The spur gears that bend a robot's wrist run in grease in the side of its forearm. This part closes that room and supports the outer ends of two gear axles. The datum is the wrist axis on the joint plane, with x toward the tool and z across the forearm.

A fixed 8 mm pin at x −97.2, z 0 and a 7 mm axle at x −48.7, z −0.15 each stand 4.5 mm out of the plane. The axle pushes sideways with up to 1.1 kN. Two 4 mm dowels stand at −180/30 and −50/−46. M4 threads lie at −194/0, −150/±45.5, −83/±45.5, −17/±45.5 and 43/±31.

The forearm's face is 82 mm high at x −202, 104 mm from −152 to −14, and 74 mm at 54. A card gasket 0.5 mm thick lies between it and the joint plane. A bracket stands behind x −204. Grease must be renewable with the part in place. The yearly need is 400.

Two axles end in this cover, so its position matters as much as its seal. I make it a plain plate of A356, sand cast, treated to T6 and milled on its joint face. It is 8.5 mm thick and follows the outline of the forearm's face, with 2° of draft and a rounded outer edge.

The bores for pin and axle are reamed 4.8 mm deep, and about 1.3 mm of metal past the drill's point keeps the grease in. At 1.1 kN the axle presses on its bore with 1100 / (7 × 4.5) = 35 MPa, which the treated alloy carries easily.

The dowel holes are reamed 0.03 mm over size, so the cover slides on and off while the bores stay in line with those in the forearm. Nine M4 screws sit in recesses 2.5 mm deep, with 6 mm of metal under their heads. Two M8 ports, one at each end of the gear room, let new grease push the old out.

CAD program (FreeCAD, mm):

```python
"""J5 cover, the lid over the gears of the wrist joint.

Drawn in the forearm's frame: the brief's datum lies at x = 430, y = -78.5, z = 0, and the cover's outside looks toward -y.
"""

import FreeCAD as App
import Part
from FreeCAD import Vector
import math

FOREARM_LENGTH = 430
REAM = 0.03  # a reamer so much under or over size holds a dowel fast, or lets it slide
STOCK = 2.5  # left on cast faces that are machined
GASKET = 0.5
POINT = 140  # drill point
CLEAR = {4: 4.5}


def polar(radius, angle, about=(0, 0)):
    return about[0] + radius * math.cos(math.radians(angle)), about[1] + radius * math.sin(math.radians(angle))


def grid(us, vs):
    return [(u, v) for u in us for v in vs]


def both_v(half):
    return half + [(u, -v, radius) for u, v, radius in reversed(half)]


def neighbours(corners):
    """Each corner with its radius, the ways to the corners before and after it, and half the angle between them."""
    for before, this, after in zip(corners[-1:] + corners[:-1], corners, corners[1:] + corners[:1]):
        here = Vector(this[0], 0, this[1])
        back = (Vector(before[0], 0, before[1]) - here).normalize()
        ahead = (Vector(after[0], 0, after[1]) - here).normalize()
        yield here, this[2], back, ahead, back.getAngle(ahead) / 2


def inset(corners, amount):
    moved = []
    for here, radius, back, ahead, half in neighbours(corners):
        corner = here + (back + ahead).normalize() * (amount / math.sin(half))
        moved.append((corner.x, corner.z, radius - amount))
    return moved


def outline(corners, level):
    arcs = []
    for here, radius, back, ahead, half in neighbours(corners):
        reach, crown = radius / math.tan(half), radius / math.sin(half) - radius
        here = here + Vector(0, level, 0)
        arcs.append((here + back * reach, here + (back + ahead).normalize() * crown, here + ahead * reach))
    edges = []
    for arc, following in zip(arcs, arcs[1:] + arcs[:1]):
        edges += [Part.Arc(*arc).toShape(), Part.makeLine(arc[2], following[0])]
    return Part.Wire(edges)


def slab(corners, start, end, draft, edge):
    """An extrusion that narrows by its draft from start to end, where its edge is rounded."""
    narrow = inset(corners, abs(end - start) * math.tan(math.radians(draft)))
    body = Part.makeLoft([outline(corners, start), outline(narrow, end)], True, True)
    return body.makeFillet(edge, [e for e in body.Edges if e.BoundBox.YMax < end + 0.1])


def reamed(spot, d, depth):
    """A reamed blind hole in the joint face, with its drilled hole below."""
    level, down = GEAR_FACE - GASKET, Vector(0, -1, 0)
    drill = round(d - 0.2, 1)
    ream = Part.makeCylinder(d / 2, depth + 0.5, Vector(spot[0], level + 0.5, spot[1]), down)
    wall = Part.makeCylinder(drill / 2, depth + 1, Vector(spot[0], level, spot[1]), down)
    tip = Part.makeCone(drill / 2, 0, drill / 2 / math.tan(math.radians(POINT / 2)),
                        Vector(spot[0], level - depth - 1, spot[1]), down)
    return ream.multiFuse([wall, tip])


def bolted(spot, level, d, depth, bore, height):
    """A clearance hole from the outside, with a counterbore above the level."""
    hole = Part.makeCylinder(CLEAR[d] / 2, depth, Vector(spot[0], level, spot[1]), Vector(0, 1, 0))
    head = Part.makeCylinder(bore / 2, height, Vector(spot[0], level, spot[1]), Vector(0, -1, 0))
    return hole.fuse(head)


def tapped(spot, d, depth):
    return Part.makeCylinder(d / 2, depth + 0.5, Vector(spot[0], COVER_FACE - 0.5, spot[1]), Vector(0, 1, 0))


def centres(a, b, play=None):
    """The distance between two gears; with a play, as they are set closer until only that is left between their flanks."""
    closer = (a[2] + b[2] - play) / (2 * math.tan(math.radians(20))) if play else 0
    return a[0] * (a[1] + b[1]) / 2 - closer


FINE, SET_PLAY, ECCENTRIC = 0.02, 0.005, 0.15
# gears: module, teeth, backlash
SECOND_WHEEL = (1, 78, FINE)
J5_WHEEL = (1.25, 61, FINE)
LAY_AXLE = 8
LAY_SHAFTS = {"J5 first": (1, 19, FINE), "J5 second": (1.25, 17, FINE)}
AXLE_IN_COVER = 4.5
AXLE_TIP = 7


def beside(second, output):
    """Where an eccentric axle's journals lie: square to the line of the last mesh, so that turning it moves the lay shaft along that line."""
    return polar(ECCENTRIC, math.degrees(math.atan2(second[1] - output[1], second[0] - output[0])) + 90, second)


GEAR_FACE = -78
COVER_FACE = -87
HEAD = both_v([(228, 41, 6), (278, 52, 120), (416, 52, 120), (484, 37, 14)])
J5_AT = (FOREARM_LENGTH, 0)
J5_SECOND_AT = (J5_AT[0] - centres(J5_WHEEL, LAY_SHAFTS["J5 second"], SET_PLAY), 0)
J5_FIRST_AT = (J5_SECOND_AT[0] - centres(SECOND_WHEEL, LAY_SHAFTS["J5 first"]), 0)
J5_AXLE_AT = beside(J5_SECOND_AT, J5_AT)
J5_COVER_SCREWS = [(236, 0), *grid((280, 347, 413), (-45.5, 45.5)), *grid((473,), (-31, 31))]
J5_DOWELS = [(250, 30), (380, -46)]

casting = slab(HEAD, GEAR_FACE - GASKET + STOCK, COVER_FACE, 2, 1.5)

# joint
part = casting.cut(Part.makeBox(330, 8, 180, Vector(190, GEAR_FACE - GASKET, -90)))

cuts = [
    # lay pin
    reamed(J5_FIRST_AT, LAY_AXLE + REAM, AXLE_IN_COVER + 0.3),
    # axle
    reamed(J5_AXLE_AT, AXLE_TIP, AXLE_IN_COVER + 0.3),
]
# dowels
cuts += [reamed(spot, 4 + REAM, 5) for spot in J5_DOWELS]
# screws
cuts += [bolted(spot, COVER_FACE + 2.5, 4, 7, 8, 3) for spot in J5_COVER_SCREWS]
# grease ports
cuts += [tapped(spot, 8, 12) for spot in ((253, 0), (468, 0))]

for tool in cuts:
    part = part.cut(tool)

result = part
Part.show(result)
```
